- Closes a robotic mower's sealed lower chassis from above and carries its deck. Hosed down. 20,000 a year.
- Datum: the lawn under the drive axle's middle; x forward, y left, z up, in mm.
- Tub: outside of its 3.5 mm wall x −58 to 398, up to y ±123. Rim at z 150, falling to 120 between x 100 and 155, with a foam gasket. Sixteen 4.2 mm screws from below, outside the gasket.
- Deck: ten 4.2 mm screws from inside, at (−35, ±68, 203), (60, ±68, 203), (140, ±79, 187.5), (225, ±76, 179.5), (303, ±62, 171.5). The last six also clamp the shell's 2.5 mm ears between cover and deck.
- Height knob's stem: 37.8 across at (203, 0), O-ring 37 x 2.5.
- Stop lever: 5 mm trunnions at (40, ±45, 215), springs at (110.5, ±30), magnetic sensor inside between them. Its stroke ends on z 184 with 200 N.
- Display's foam frame: 70 x 80 outside, 60 x 70 inside, around (30, 0), on z 184. The display's plug passes the roof inside it, at (28, 0).
- Four 16 mm grommets, and a snap-in vent in a 6 mm hole at (152, 40).
- Drive wheels: from y ±133 outward. Their spray must stay out from under the deck. The charging contacts' cover reaches in over the left wheel at x 5 to 33, its underside at z 208.6.

The lid has to stay tight while a deck, a knob and a stop lever all work on it. I mould it in PC-ABS with 3.5 mm walls, so bosses, towers and pegs come with it.

The rim screws stand outside the gasket and end in blind bosses, so they need no seals. The deck screws do pass the sealed wall. Each runs up through a hollow tower whose flat inner end takes a sealing washer.

The roof is flat at z 184, where the display's foam frame lies and the stop lever lands. Ribs of 2.5 mm run across under it. The nearest lies 30 mm behind the springs, so the roof's sag under the 200 N is to be tested. The spring pegs are cored from below but closed on top, so the sensor works through an unbroken roof.

Two posts stop 0.15 mm short of the lever's trunnions. The knob's bearing has its O-ring seat at the lower end, open downward, so the core forms it without a slide. The 2.5 mm cord is squeezed by about 23%.

CAD program (build123d, mm):

```python
"""Chassis cover. Shuts the tub on its gasket and carries the deck."""

import math
from functools import cache
from build123d import *

DRAFT = 1
FAR = 300  # cutters reach this far past the work
RIB_ROOT = 0.9  # radius at the root of a rib; where two walls meet, it is half the wall
LARGE = (3.3, 8.4, 4.5)
MEDIUM = (2.75, 7.4, 3.9)
DISPLAY_AT = (30, 0, 209.2)
DISPLAY_SOCKET = -2
PLUG_WAY = (12, 22, 4)
EAR_SCREWS = [(x, side * y, z) for x, y, z in ((140, 79, 190), (225, 76, 182), (303, 62, 174)) for side in (1, -1)]  # cover, shell and deck
WING_SCREWS = [(x, side * 68, 203) for x in (-35, 60) for side in (1, -1)]  # cover and deck
STOP_X = 110.5
STOP_PIVOT = (40, 215)
TRUNNION_D = 5
TRUNNION_END = 48
STOP_ARM_Y = 41.7
STOP_SPRING_Y = 30
STOP_PEG_D = 8.8
STOP_PEG_TOP = 203
TUB_HALF = [(-58, 103, 16), (78, 103, 20), (122, 123, 20), (348, 123, 22), (398, 90, 22)]
RIM_Z = 120
RIM_REAR_Z = 150
FLANGE = 14
TUB_WALL, TUB_CORNER = 3.5, 2  # the wall of tub and cover, and the radius in its corners
RIM = [(-120, RIM_REAR_Z, 0), (100, RIM_REAR_Z, 12), (155, RIM_Z, 12), (480, RIM_Z, 0)]
RIM_SCREWS = [(x, side * y, RIM_REAR_Z if x < 100 else RIM_Z)
              for x, y in ((-66, 90), (-45, 111.5), (50, 111.5), (84.5, 115.5), (192, 131.5), (258, 131.5), (325, 131.5), (406.5, 55)) for side in (1, -1)]
ROOF_Z, WELL_FLOOR = 184, 3.2
ARCH_Y, ARCH_TOP = 116, [(-52, 214.5, 0), (12, 212, 150), (92, 198.5, 0)]  # the wall behind each drive wheel keeps its spray from under the deck
ARCH_NOTCH = (4.4, 33.6, 208.2, 220, 0.5)  # the contact cover fills it
COVER_RINGS = {
    156: [(-57.4, 102.4, 16), (78, 102.4, 20), (122, 121, 20), (322, 119, 22), (376, 82, 22)],
    166: [(-56, 98, 16), (76, 98, 20), (118, 108, 20), (272, 98, 22), (294, 68, 22)],
    ROOF_Z: [(-53, 84, 16), (72, 84, 20), (112, 70, 20), (243, 57, 22), (264, 34, 22)],
}
GROMMETS = {"rear lamp": (-30, -26), "front lamp": (152, -40), "charge": (10, 60), "rain": (10, -60)}
GROMMET_HOLE = 16  # the largest plug, JST VH 2, is 13.2 over its corners
VENT_AT = (152, 40)
HALL_SCREW = -18
HALL_PEG = -8
CUTTER_X = 203


def tan(degrees):
    return math.tan(math.radians(degrees))


def both(half):
    """A whole outline, anticlockwise, from its left half."""
    return [(x, -y, r) for x, y, r in half if y] + [(x, y, r) for x, y, r in half[::-1]]


def oblong(x0, x1, y0, y1, r=0):
    return [(x0, y0, r), (x1, y0, r), (x1, y1, r), (x0, y1, r)]


def shifted(corners, dx, dy):
    return [(x + dx, y + dy, r) for x, y, r in corners]


def offset_corners(corners, inset):
    """The outline moved inward, by one distance or by one for the edge that starts at each corner."""
    insets = inset if isinstance(inset, list) else [inset] * len(corners)
    points = [Vector(x, y) for x, y, _ in corners]
    hand = math.copysign(1, sum(a.cross(b).Z for a, b in zip(points, points[1:] + points[:1])))
    out = []
    for k, (point, corner) in enumerate(zip(points, corners)):
        come, go = (point - points[k - 1]).normalized(), (points[(k + 1) % len(points)] - point).normalized()
        turn = come.cross(go).Z * hand
        moved = point + (go * insets[k - 1] - come * insets[k]) / turn
        out.append((moved.X, moved.Y, corner[2] and max(corner[2] - math.copysign(1, turn) * insets[k], 0.4)))
    return out


def rounded(corners, z=0, inset=0):
    """The closed wire of an outline, with its corner radii."""
    corners = offset_corners(corners, inset) if inset else corners
    points = [Vector(x, y, z) for x, y, _ in corners]
    turns = []
    for k, (point, corner) in enumerate(zip(points, corners)):
        back, on = (points[k - 1] - point).normalized(), (points[(k + 1) % len(points)] - point).normalized()
        half = math.radians(back.get_angle(on)) / 2
        leg, rise = corner[2] / math.tan(half), corner[2] * (1 / math.sin(half) - 1)
        turns.append((point + back * leg, point + (back + on).normalized() * rise, point + on * leg, corner[2]))
    edges = []
    for (start, middle, end, radius), following in zip(turns, turns[1:] + turns[:1]):
        edges += [Edge.make_three_point_arc(start, middle, end)] if radius else []
        edges.append(Edge.make_line(end, following[0]))
    return Wire(edges)


def prism(corners, z0, z1, inset=0, draft=DRAFT):
    """An outline drawn from z0 to z1, narrowing by the draft on its way."""
    if not draft:
        return Solid.extrude(Face(rounded(corners, z0, inset)), (0, 0, z1 - z0))
    return Solid.make_loft([rounded(corners, z0, inset), rounded(corners, z1, inset + abs(z1 - z0) * tan(draft))], ruled=True)


def across(corners, inset=0):
    """A side view (x, z), drawn right across the mower."""
    return Plane.XZ * prism(corners, -FAR, FAR, inset, 0)


def under(line, rise=0):
    """All that lies under a line of the side view."""
    return across(shifted(line, 0, rise) + [(line[-1][0], -FAR, 0), (line[0][0], -FAR, 0)])


def turned(*profile):
    """A profile (radius, z), revolved."""
    return Solid.revolve(Face(Wire.make_polygon([(r, 0, z) for r, z in profile])), 360, Axis.Z)


def post(x, y, z0, z1, d, draft=0):
    """A round boss or hole from z0 to z1, narrowing by the draft on its way."""
    return Pos(x, y) * turned((0, z0), (d / 2, z0), (d / 2 - abs(z1 - z0) * tan(draft), z1), (0, z1))


def boss(x, y, tip, root, screw):
    """A screw boss that widens from its tip to its root."""
    return post(x, y, tip, root, screw[1], -0.6)


def pilot(x, y, mouth, end, screw):
    """A cored pilot hole with its lead-in."""
    r, lead = screw[0] / 2, math.copysign(0.5, end - mouth)
    return Pos(x, y) * turned((0, mouth), (r + 0.5, mouth), (r + 0.05, mouth + lead), (r + 0.05 - abs(end - mouth) * tan(0.55), end), (0, end))


def rib(a, b, root, tip, thick=2, ends=0):
    """A straight rib between two points of the plan; ends is the radius of its corners."""
    run = Vector(b) - Vector(a)
    return Location(a, math.degrees(math.atan2(run.Y, run.X))) * prism(oblong(0, run.length, -thick / 2, thick / 2, ends), root, tip, draft=0.55)


def pair(shape):
    """A feature and its mirror image on the other side of the mower."""
    return [shape, shape.mirror(Plane.XZ)]


def sharp_edges(shape, sense=1):
    """The sharp ridges of a solid, or with sense -1 its hollows. Those across the tip of a rib are left out."""
    sides = {}
    for face in shape.faces():
        for edge in face.edges():
            sides.setdefault(edge, []).append(face.normal_at(edge @ 0.5))
    return ShapeList(edge for edge, normals in sides.items() if edge.length > 4 and sense * normals[0].cross(normals[-1]).dot(edge % 0.5) > 0.45)


def inside_corners(shape, room=None):
    """The sharp hollows of a solid: all, or those in a room."""
    return sharp_edges(shape, -1).filter_by(lambda edge: room is None or room.solid().is_inside(edge @ 0.5))


def roots(builder):
    """The sharp hollows that the last feature has left."""
    new = set(builder.edges(Select.NEW))
    return inside_corners(builder.part).filter_by(lambda edge: edge in new)


def cover_wells():
    """x, y and the top of each well through which a screw reaches the deck."""
    return [(x, y, z - 2.5) for x, y, z in EAR_SCREWS] + WING_SCREWS


@cache
def cover_hull(wall=0):
    def between(a, b, share):
        return [tuple(Vector(p) + (Vector(q) - Vector(p)) * share) for p, q in zip(a[0], b[0])], a[1] + (b[1] - a[1]) * share

    rings = [(offset_corners(both(TUB_HALF), wall - 0.5), 105 - wall), (offset_corners(both(TUB_HALF), wall), 130)]
    rings += [(offset_corners(both(half), wall * reach), z - wall * sink)
              for (z, half), sink, reach in zip(COVER_RINGS.items(), (0.65, 0.75, 1), (0.95, 0.85, 0.45))]
    if wall == TUB_WALL:  # a bevel fills the hollow of the shoulder
        rings[2:3] = [between(rings[2], rings[1], 0.1), between(rings[2], rings[3], 0.15)]
    with BuildPart() as hull:
        add(Solid.make_loft([rounded(*ring) for ring in rings], ruled=True))
        fillet(hull.edges().group_by(Axis.Z)[-1], TUB_CORNER + TUB_WALL - wall)
    return hull.part


def cover_towers(wall=0):
    return [post(x, y, z - wall * WELL_FLOOR / TUB_WALL, 150, 15.6 - 1.7 * wall, -2) for x, y, z in cover_wells()]


def cover_form(wall=0):
    return cover_hull(wall) + cover_towers(wall)


def cover_flange():
    """The flange, the cove in which it meets the cover, and the wall behind each drive wheel."""
    with BuildPart() as flange:
        add([prism(both(TUB_HALF), 105, 160, -0.35, 1.15), prism(both(TUB_HALF), 100, 160, -FLANGE - 3.2, 0.55) & under(RIM, TUB_WALL)])
        fillet(inside_corners(flange.part), TUB_WALL / 2)
        add(under(RIM, TUB_WALL + 2.2), mode=Mode.INTERSECT)
        add(pair(rib((ARCH_TOP[0][0], ARCH_Y), (ARCH_TOP[-1][0], ARCH_Y), RIM_REAR_Z + 2, 216, 3.2) & under(ARCH_TOP)))
        fillet(inside_corners(flange.part).filter_by_position(Axis.Y, -ARCH_Y, ARCH_Y), TUB_WALL / 2)
    return flange.part


def centred(length, width, r=2):
    return oblong(-length / 2, length / 2, -width / 2, width / 2, r)


with BuildPart() as cover:
    add(cover_form())
    fillet(inside_corners(cover.part), 1.5)
    add(cover_flange())
    add([under(RIM, -3), prism(both(TUB_HALF), 160, 100, -FLANGE - 0.5, -0.55) & under(RIM), cover_hull(TUB_WALL)], mode=Mode.SUBTRACT)
    with BuildPart(mode=Mode.PRIVATE) as ribs:
        add([rib((x, -125), (x, 125), ROOF_Z, z, 2.5) for x, z in ((-15, 170), (40, 171), (80, 171), (254, 168), (352, 149))])
        add([r for x in (180, 210) for r in pair(rib((x, 58), (x, 125), ROOF_Z, 160, 2.5, 1))])
        add(pair(rib((-60, 44), (80, 44), ROOF_Z + 0.5, 172, 2.4)))
        add(cover_hull(TUB_WALL / 2), mode=Mode.INTERSECT)
    add(ribs.part)
    fillet(roots(cover), RIB_ROOT)
    add(cover_towers(TUB_WALL), mode=Mode.SUBTRACT)
    add([boss(x, y, z + 15, z + 1, LARGE) for x, y, z in RIM_SCREWS])
    fillet(roots(cover).filter_by(lambda edge: edge.is_closed), RIB_ROOT)
    add(Plane.XZ * prism(oblong(*ARCH_NOTCH), -ARCH_Y - 3, 3 - ARCH_Y, draft=0), mode=Mode.SUBTRACT)

    # Bearing of the knob's stem, with the seat of its O-ring
    add(Pos(CUTTER_X, 0) * turned((18, 172), (23.2, 172), (23.4, ROOF_Z - 2), (22.2, ROOF_Z), (22, 190), (18, 190)))
    fillet(inside_corners(cover.part, post(CUTTER_X, 0, 170, 190, 50)), 1.5)
    add(Pos(CUTTER_X, 0) * turned((0, 171), (21.3, 171), (21.3, 172), (20.8, 172.6), (20.8, 174.9), (19.1, 174.9), (18.85, 191),
                                  (0, 191)), mode=Mode.SUBTRACT)

    # Posts under the stop lever's trunnions, and its spring pegs; its sensor sits between these, inside
    add(pair(rib((STOP_PIVOT[0], STOP_ARM_Y + 1.7), (STOP_PIVOT[0], TRUNNION_END + 3), ROOF_Z - 1, STOP_PIVOT[1] - TRUNNION_D / 2 - 0.15, 3.2)))
    add([post(STOP_X, y, ROOF_Z - 1, STOP_PEG_TOP, STOP_PEG_D, 0.6) for y in (-STOP_SPRING_Y, STOP_SPRING_Y)])
    add([boss(STOP_X, HALL_SCREW, ROOF_Z + 11, ROOF_Z - 1, MEDIUM), post(STOP_X, HALL_PEG, ROOF_Z - 2, ROOF_Z - 6, 2)])
    holes = [prism(shifted(centred(*PLUG_WAY), DISPLAY_AT[0] + DISPLAY_SOCKET, 0), 178, 186), pilot(STOP_X, HALL_SCREW, ROOF_Z - TUB_WALL, ROOF_Z + 9, MEDIUM)]
    holes += [post(STOP_X, y, ROOF_Z - TUB_WALL, STOP_PEG_TOP - 2.5, 5, 0.6) for y in (-STOP_SPRING_Y, STOP_SPRING_Y)]
    holes += [pilot(x, y, z, z + 13, LARGE) for x, y, z in RIM_SCREWS]
    holes += [post(x, y, z - 5, z + 1, LARGE[2]) for x, y, z in cover_wells()] + [post(x, y, 178, 186, GROMMET_HOLE) for x, y in GROMMETS.values()]
    holes += [post(x, y, ROOF_Z - 0.5, 186, GROMMET_HOLE + 4) for x, y in GROMMETS.values()] + [post(*VENT_AT, 178, 186, 6)]
    add(holes, mode=Mode.SUBTRACT)

result = cover.part
```
